- Floor and front face of a slide-in server power supply, 68 × 185 × 40 mm. Datum: x from left, y back from front face, z up.
- Cover: inner faces x 0.6, 67.4, z 39.4; floor-edge notches 10.4 long at y 97, 169.5 (both sides), 27 (right). M3 screws (y,z): left (33,34.3), (180,7.6); right (4.4,33.9). Catch slot 5.6 × 1.8, right (180,4.8).
- Fan: 40 square, 28 long, axis x 21.7, z 20; 4 mm screws, 32 square; blows outward.
- Handle: feet seat 17.6 either side of fan axis, z 19; M2.5 screws, y −3.3; pull 150 N.
- Inlet: body 18.5 × 26.5 at x 55.4, z 16.4; side screw 2.9, y 20.3, seat x 45.25.
- Latch passes right of x 53.5, above z 36.6. Light: 4.6 hole (48.5,35.3).
- Standoffs, 4.2 shanks (x,y): (47.5,29), (6,34.3), (35,113.5), (61.7,148), (17,180.5).
- Live parts near walls. Earth stud: (62,28).
- 200,000 yearly.

One piece has to be floor, fan guard and handle anchor, so I fold it from 0.8 mm galvanised steel in a progressive die, which 200,000 a year pays for.

The fan is as high as the case, so the floor stops short of it. The front wall then meets the floor only below the inlet, over about 18.5 mm. To carry the 150 N, a web is bent back out of the inlet's opening and riveted to a partition that rises from the floor. The partition also takes the inlet's screw. On the left, an arm runs back to y = 37 and is screwed to the cover.

The handle's ears are bent forward out of the guard's windows. Screws need more thread than 0.8 mm of sheet, so drawn collars give 1.7 mm.

Side flanges are only 5 mm high beside live parts and 11.5 mm at the rear, where they take a case screw and the catch. Tabs locate the cover's notches.

CAD program (FreeCAD, mm):

```python
"""Base."""

import math

import FreeCAD as App
import Part
from FreeCAD import Vector

WIDTH, LENGTH, HEIGHT = 68, 185, 40
T, COVER_T, BEND_R = 0.8, 0.6, 0.8  # sheet of the base; of the cover; inside radius
LEFT, RIGHT, ROOF = COVER_T, WIDTH - COVER_T, HEIGHT - COVER_T  # the cover's inner faces
OUTER_R = BEND_R + T
RELIEF, COLLAR_H = 1.2, 0.9  # bend reliefs and tapped collars
STANDOFF_FLARE = 5
FLANGES_H = (5, 5, 11.5)  # the base's flanges inside the walls, low beside live parts
TAB_L, TABS_Y = 10, (27, 97, 169.5)  # floor tabs in the walls' notches
FRONT_SCREW = (4.4, 33.9)  # y, z in the right wall
LEFT_SCREWS = ((33, 34.3), (180, 7.6))
CSK_H = 0.4
SNAP_AT, SNAP_L, SNAP_W, SNAP_H = (180, 4.8), 5.6, 1.8, 0.5  # slot in the right wall, over a lance of the base
LANCE_W, LANCE_L = SNAP_L - 0.6, SNAP_W - 0.1
FAN, FAN_L, FAN_PITCH, FAN_X, FAN_Z = 40, 28, 32, 21.7, HEIGHT / 2
BAY_X, BAY_Y = FAN_X + FAN / 2 + 0.5, T + FAN_L + 0.5  # floor and top are cut away over the fan
GUARD_HUB, GUARD_REACH = 21.8, 18.3
FAN_SCREW_D = 4
HANDLE_Z = 19
HANDLE_W = 43
FOOT_T = 3.9
SEAT_DEPTH = 2.4
EAR_W, EAR_TIP, EAR_L, EAR_Y = 12, 6, 5.7, -3.3
EAR_X = HANDLE_W / 2 - FOOT_T  # from the fan's axis to an ear's outer face
WEB_X, WEB_L, WEB_Z, WEB_GAP = 43.6, 15, (6.5, 27), 0.05
PARTITION_X, PARTITION_L = WEB_X + T + WEB_GAP, 24.5
WEB_RIVETS, WEB_HOLE = ((11.5, 9.5), (11.5, 24)), 2.2
INLET_X = 55.4
INLET_Z = 16.4
RECESS_W = 16.3
RECESS_H = 24.25
RECESS_KEY = 4.6
INLET_WALL = 1.1
LUG_Y = 20.3
LED_X, LED_Z, LED_HOLE = 48.5, 35.3, 4.6
NOTCH_X, NOTCH_Z = 53.5, 36.6
SUPPORTS = ((47.5, 29), (6, 34.3), (35, 113.5), (61.7, 148), (17, 180.5))
NORMALS = {"XY": Vector(0, 0, 1), "XZ": Vector(0, 1, 0), "YZ": Vector(1, 0, 0)}


def point(plane, at, x, y):
    """A point of a plane that lies at a distance from the origin."""
    return {"XY": Vector(x, y, at), "XZ": Vector(x, at, y), "YZ": Vector(at, x, y)}[plane]


def sheet(plane, at, outline, depth=T):
    """A polygon of sheet on a plane."""
    points = [point(plane, at, x, y) for x, y in outline]
    return Part.Face(Part.makePolygon(points + points[:1])).extrude(NORMALS[plane] * depth)


def span(plane, at, x0, x1, y0, y1):
    """A rectangle of sheet on a plane, between limits."""
    return sheet(plane, at, [(x0, y0), (x1, y0), (x1, y1), (x0, y1)])


def round_corners(body, plane, radius, where=lambda p: True):
    """Fillet the corners of a sheet on a plane, all or some."""
    corners = [
        e for e in body.Edges
        if abs(e.tangentAt(e.FirstParameter).dot(NORMALS[plane])) > 0.99 and where(e.CenterOfMass)
    ]
    return body.makeFillet(radius, corners)


def drill(body, plane, at, places, radius):
    """Round holes through a sheet on a plane."""
    for x, y in places:
        body = body.cut(Part.makeCylinder(radius, T, point(plane, at, x, y), NORMALS[plane]))
    return body


def bend(start, end, corner):
    """A right-angle bend about the axis from start to end; corner points to its outside."""
    start = Vector(*start)
    axis = Vector(*end) - start
    out = Vector(*corner).normalize()
    side = axis.cross(out).normalize()
    inner, outer = BEND_R * math.sqrt(0.5), OUTER_R * math.sqrt(0.5)
    a, b = start + (out - side) * inner, start + (out + side) * inner
    c, d = start + (out + side) * outer, start + (out - side) * outer
    profile = Part.Wire([
        Part.Arc(a, start + out * BEND_R, b).toShape(),
        Part.LineSegment(b, c).toShape(),
        Part.Arc(c, start + out * OUTER_R, d).toShape(),
        Part.LineSegment(d, a).toShape(),
    ])
    return Part.Face(profile).extrude(axis)


def lance(body):
    """A tab that steps out of the sheet: a ramp at its root, a square catch at its end."""
    y, z = SNAP_AT
    root, end = z + LANCE_L / 2, z - LANCE_L / 2
    slot = span("YZ", RIGHT - T, y - LANCE_W / 2, y + LANCE_W / 2, end, root)
    outline = [(-T, root), (SNAP_H - T, root - SNAP_H), (SNAP_H - T, end), (SNAP_H, end), (SNAP_H, root - SNAP_H), (0, root)]
    tab = sheet("XZ", y - LANCE_W / 2, [(RIGHT + px, pz) for px, pz in outline], LANCE_W)
    return body.cut(slot).fuse(tab)


def collar(body, place, way, thread):
    """A tapped collar, drawn up from the sheet's inner face."""
    face, up = Vector(*place), Vector(way, 0, 0)
    tube = Part.makeCylinder((thread + T) / 2, COLLAR_H, face, up)
    bore = Part.makeCylinder(thread / 2, T + COLLAR_H, face - up * T, up)
    return body.fuse(tube).cut(bore)


def c14_opening(grow):
    w, h = RECESS_W / 2 + grow, RECESS_H / 2 + grow
    key = RECESS_KEY + grow * (2 - math.sqrt(2))
    outline = [(-w, -h), (w - key, -h), (w, key - h), (w, h - key), (w - key, h), (-w, h)]
    opening = sheet("XZ", 0, [(INLET_X + x, INLET_Z + z) for x, z in outline])
    opening = round_corners(opening, "XZ", 2 + grow, lambda p: p.x < INLET_X)
    return round_corners(opening, "XZ", 0.8 + grow, lambda p: p.x > INLET_X)


def guard_windows():
    """Four windows between slanted spokes and a hub disc."""
    reach, cheek = GUARD_REACH, 11.8
    centre = Vector(FAN_X, 0, FAN_Z)
    hub = Part.makeCylinder(GUARD_HUB / 2, T, centre, NORMALS["XZ"])
    outline = [(-cheek, 13), (-1, 9.2), (8.3, 4), (cheek, 11.7), (cheek, 15.7), (7.5, reach), (-7.5, reach), (-cheek, 15.7)]
    window = sheet("XZ", 0, [(FAN_X + x, FAN_Z + z) for x, z in outline]).cut(hub)
    window = round_corners(window, "XZ", 0.6)
    return [window.rotated(centre, NORMALS["XZ"], angle) for angle in (0, 90, 180, 270)]


# x, y, z and the way out of the wall
CASE_SCREWS = [(WIDTH, *FRONT_SCREW, 1)] + [(0, y, z, -1) for y, z in LEFT_SCREWS]
HANDLE_SCREWS = [(FAN_X + way * (HANDLE_W / 2 - SEAT_DEPTH), EAR_Y, HANDLE_Z, way) for way in (-1, 1)]
COLLARS = [((x - way * (depth + T), y, z), -way, thread)
           for screws, depth, thread in ((CASE_SCREWS, COVER_T, 3), (HANDLE_SCREWS, FOOT_T - SEAT_DEPTH, 2.5))
           for x, y, z, way in screws]

x0, x1 = LEFT + OUTER_R, RIGHT - OUTER_R  # where the side bends begin
arm_z = (LEFT_SCREWS[0][1] - 3.7, LEFT_SCREWS[0][1] + 3.7)
ear_z = (HANDLE_Z - EAR_W / 2, HANDLE_Z + EAR_W / 2)
ear_root = EAR_X + BEND_R
foot_x, web_root = (PARTITION_X + OUTER_R, x1 - RELIEF), WEB_X - BEND_R
cheek_z, gap, low = OUTER_R + RELIEF, TAB_L / 2 + RELIEF, FAN_Z - FAN / 2

# floor
floor = sheet("XY", 0, [
    (x0, BAY_Y), (BAY_X, BAY_Y), (BAY_X, PARTITION_L + RELIEF), (foot_x[0], PARTITION_L + RELIEF), (foot_x[0], OUTER_R),
    (foot_x[1], OUTER_R), (foot_x[1], cheek_z), (x1, cheek_z), (x1, LENGTH), (x0, LENGTH)])
parts = []
for x, face, way in ((x0, LEFT, -1), (x1, RIGHT - T, 1)):  # flanges, between the tabs
    for start, end, height in zip([y + gap for y in TABS_Y], [y - gap for y in TABS_Y[1:]] + [LENGTH], FLANGES_H):
        flange = span("YZ", face, start, end, OUTER_R, height)
        flange = round_corners(flange, "YZ", 1, lambda p: p.z > height - 0.1)
        parts += [bend((x, start, OUTER_R), (x, end, OUTER_R), (way, 0, -1)), flange]
for y in TABS_Y:  # tabs
    parts.append(round_corners(span("XY", 0, x1 - 1, WIDTH, y - TAB_L / 2, y + TAB_L / 2), "XY", 0.5))
    if y > BAY_Y:
        parts.append(round_corners(span("XY", 0, 0, x0 + 1, y - TAB_L / 2, y + TAB_L / 2), "XY", 0.5))

partition = span("YZ", PARTITION_X, cheek_z, PARTITION_L, OUTER_R, WEB_Z[1])
partition = round_corners(partition, "YZ", 2, lambda p: p.z > WEB_Z[1] - 0.1)
partition = drill(partition, "YZ", PARTITION_X, [(LUG_Y, INLET_Z)], 1.7)
partition = drill(partition, "YZ", PARTITION_X, WEB_RIVETS, WEB_HOLE / 2)
parts += [bend((foot_x[0], cheek_z, OUTER_R), (foot_x[0], PARTITION_L, OUTER_R), (-1, 0, -1)), partition]

# front wall
wall = span("XZ", 0, x0, BAY_X, low, low + FAN)
wall = round_corners(wall, "XZ", 2, lambda p: p.x > BAY_X - 0.1 or p.z > low + FAN - 0.1)
wall = wall.multiFuse([
    span("XZ", 0, BAY_X - 1, x1, cheek_z, NOTCH_Z),
    span("XZ", 0, BAY_X - 1, NOTCH_X, cheek_z, ROOF),
    span("XZ", 0, *foot_x, OUTER_R, cheek_z),
])
fan_screws = [(FAN_X + i * FAN_PITCH / 2, FAN_Z + j * FAN_PITCH / 2) for i in (-1, 1) for j in (-1, 1)]
wall = drill(wall, "XZ", 0, fan_screws, FAN_SCREW_D / 2 + 0.15)
wall = drill(wall, "XZ", 0, [(LED_X, LED_Z)], LED_HOLE / 2)
wall = wall.cut(c14_opening(INLET_WALL + 0.1))
wall = wall.cut(span("XZ", 0, web_root, INLET_X, WEB_Z[0] - RELIEF, WEB_Z[1] + RELIEF))
for window in guard_windows():
    wall = wall.cut(window)
for way in (-1, 1):
    wall = wall.cut(span("XZ", 0, FAN_X + way * EAR_X, FAN_X + way * ear_root, *ear_z))
parts += [bend((foot_x[0], OUTER_R, OUTER_R), (foot_x[1], OUTER_R, OUTER_R), (0, -1, -1)), wall]

# bent back out of the inlet's opening
web = span("YZ", WEB_X, OUTER_R, WEB_L, *WEB_Z)
web = round_corners(web, "YZ", 2, lambda p: p.y > WEB_L - 0.1)
web = drill(web, "YZ", WEB_X, WEB_RIVETS, WEB_HOLE / 2)
parts += [bend((web_root, OUTER_R, WEB_Z[0]), (web_root, OUTER_R, WEB_Z[1]), (1, -1, 0)), web]

for way in (-1, 1):  # ears, bent forward out of the windows
    x = FAN_X + way * ear_root
    ear = sheet("YZ", FAN_X + way * (EAR_X - T / 2) - T / 2, [
        (-BEND_R, ear_z[1]), (-EAR_L, HANDLE_Z + EAR_TIP / 2), (-EAR_L, HANDLE_Z - EAR_TIP / 2), (-BEND_R, ear_z[0])])
    ear = round_corners(ear, "YZ", 2, lambda p: p.y < -EAR_L + 0.1)
    parts += [bend((x, -BEND_R, ear_z[0]), (x, -BEND_R, ear_z[1]), (-way, 1, 0)), ear]

# stiffens the wall's edge and ties it to the cover
arm_y = (FRONT_SCREW[0] + 4, LEFT_SCREWS[0][0] + 4)
arm = sheet("YZ", LEFT, [
    (OUTER_R, low), (arm_y[0], low), (arm_y[0], arm_z[0]), (arm_y[1], arm_z[0]), (arm_y[1], arm_z[1]), (OUTER_R, arm_z[1])])
arm = round_corners(arm, "YZ", 2, lambda p: p.y > 2 * OUTER_R)
parts += [bend((x0, OUTER_R, low), (x0, OUTER_R, arm_z[1]), (-1, -1, 0)), arm]

# takes the front screw
cheek = span("YZ", RIGHT - T, OUTER_R, FRONT_SCREW[0] + 4, cheek_z, NOTCH_Z)
cheek = round_corners(cheek, "YZ", 1, lambda p: p.y > FRONT_SCREW[0] + 3.9)
parts += [bend((x1, OUTER_R, cheek_z), (x1, OUTER_R, NOTCH_Z), (1, -1, 0)), cheek]

base = floor
for part in parts:
    base = base.fuse(part)
base = base.removeSplitter()

for place, way, thread in COLLARS:
    base = collar(base, place, way, thread)
# flares of the standoffs, from below
base = drill(base, "XY", 0, SUPPORTS, STANDOFF_FLARE / 2 - CSK_H)
for x, y in SUPPORTS:
    base = base.cut(Part.makeCone(STANDOFF_FLARE / 2, STANDOFF_FLARE / 2 - CSK_H, CSK_H, Vector(x, y, 0)))
base = lance(base)

result = base.removeSplitter()
Part.show(result)
```
